Job: hold a drone's front lift motor between the two side webs of the fuselage, and hang the camera head below.

Measure from the motor's axis, y aft. The webs' inner faces are at x = ±70, but they begin only at y = 6. Each is 1.2 thick and has 4.5 holes at y = 24 and 62, on one level, for M4 × 10 screws from outside. The motor stands on top: 86 across, four M4 threads 9.5 deep on a 32 square, screwed from below. Its leads, a 9 mm bundle, leave downward at the centre. Four rubber dampers, 14 across with M4 studs 8 long, hang at x ±34, y -72 and -20. They carry 1.1 kg.

The rotor pulls up with 245 N at peak, turns with 11 N m, and in the change to wing flight tilts the mount with about 25 N m. Outdoors, -20 to 50 °C. 150 a year.

The motor sits ahead of the webs, so the mount is a cantilever off four screws. Thrust and tilting together put about 31 N m on the first pair: 245 N × 24 mm + 25 N m.

An 8 mm plate of 6061-T6 suits this. It leaves 2 mm of metal on each side of the M4 threads tapped 10 mm deep into its edges, and gives the damper studs their full 8 mm. The section just behind the first screws has 59 mm of width and sees under 50 MPa, far below yield.

That leaves room to cut weight. The outline is laser-cut: wide at the webs, open between the rear arms, with a window in each side. In front, two prongs 14 mm wide reach out to the forward dampers. A 24 mm hole passes the leads, and 4.5 mm holes take the motor's screws. All threads are drilled and tapped in a jig.

The part in build123d (millimetres):

```python
"""Front mount. Carries the front lift motor on its back and the gimbal's dampers below."""

from collections import namedtuple
from build123d import *

SIDES = (1, -1)  # left, right
X = Vector(1, 0, 0)
Z = Vector(0, 0, 1)
PITCH = {3: 0.5, 4: 0.7, 5: 0.8, 6: 1.0}
CLEAR = {3: 3.4, 4: 4.5, 5: 5.5}
inner = 70  # half of the room between the webs
mount_t = 8
front_mount_screws = (190, 228)
lift_ys = (166, 1396)
lift_motor = (86, 40, 10, 32, 4, [(20, 0), (0, 20), (-20, 0), (0, -20)], 4, 20)
gimbal_y = 120
damper_grid = (68, 52)
Bore = namedtuple("Bore", "at along d depth kind through sink", defaults=("plain", True, 0))


def grid(width, length, x=0.0, y=0.0):
    """The four corners of a rectangle about x, y."""
    return [(x + i * width / 2, y + j * length / 2) for i in SIDES for j in SIDES]


def rod(at, along, d, length):
    return Solid.make_cylinder(d / 2, length, Plane(origin=at, z_dir=along))


def cut(*solids):
    add(list(solids), mode=Mode.SUBTRACT)


def pilot_of(hole):
    """Diameter and depth that the drill goes to, ahead of the tap or reamer."""
    if hole.kind == "tapped":
        return round(hole.d - PITCH[hole.d], 1), hole.depth + 2.5 * PITCH[hole.d]
    return (round(hole.d - 0.2, 1) if hole.d < 13 else round(hole.d) - 0.5, hole.depth + 1) if hole.kind == "reamed" else (hole.d, hole.depth)


def drill(holes):
    """Cuts plain, reamed and tapped holes; a blind one ends in the drill's point."""
    for hole in holes:
        at, along = Vector(hole.at), Vector(hole.along).normalized()
        cut(rod(at - along * 0.5, along, hole.d, hole.depth + 0.5))
        if not hole.through:
            d, depth = pilot_of(hole)
            cut(rod(at, along, d, depth).fuse(Solid.make_cone(d / 2, 0, 0.3 * d, Plane(origin=at + along * depth, z_dir=along))))
        if hole.sink:
            cut(Solid.make_cone(hole.sink / 2, 0, hole.sink / 2, Plane(origin=at, z_dir=along)))


def rounded(points, radius):
    with BuildSketch() as shape:
        Polygon(*points, align=None)
        fillet(shape.vertices(), radius)
    return shape.sketch


def mirrored(points):
    """A half outline on +x, and its other half."""
    return [*points, *[(-x, y) for x, y in reversed(points) if x]]


def end_taps(places):
    """M4 holes for the web screws, in both ends of a piece between the webs; places are (y, z) in its frame."""
    return [Bore((s * inner, y, z), -X * s, 4, 10, "tapped", False) for s in SIDES for y, z in places]


motor_bolt_holes = [Bore((x, y, mount_t), -Z, CLEAR[4], mount_t) for x, y in grid(lift_motor[3], lift_motor[3])]
front_mount_holes = [*motor_bolt_holes, *end_taps([(y - lift_ys[0], mount_t / 2) for y in front_mount_screws]),
                     *[Bore((x, y, mount_t), -Z, 4, mount_t, "tapped") for x, y in grid(*damper_grid, 0, gimbal_y - lift_ys[0])]]

with BuildPart() as mount:
    with BuildSketch():
        add(rounded(mirrored([(27, -42), (27, -79), (41, -79), (41, -8), (inner, 16), (inner, 70), (52, 70), (20, 26)]), 3))
        Circle(12, mode=Mode.SUBTRACT)
        for s in SIDES:
            add(rounded([(s * 32, 2), (s * 54, 22), (s * 54, 54), (s * 32, 24)][::s], 3), mode=Mode.SUBTRACT)
        with Locations((0, -30)):
            SlotOverall(44, 10, mode=Mode.SUBTRACT)
    extrude(amount=mount_t)
    drill(front_mount_holes)

result = mount.part
```
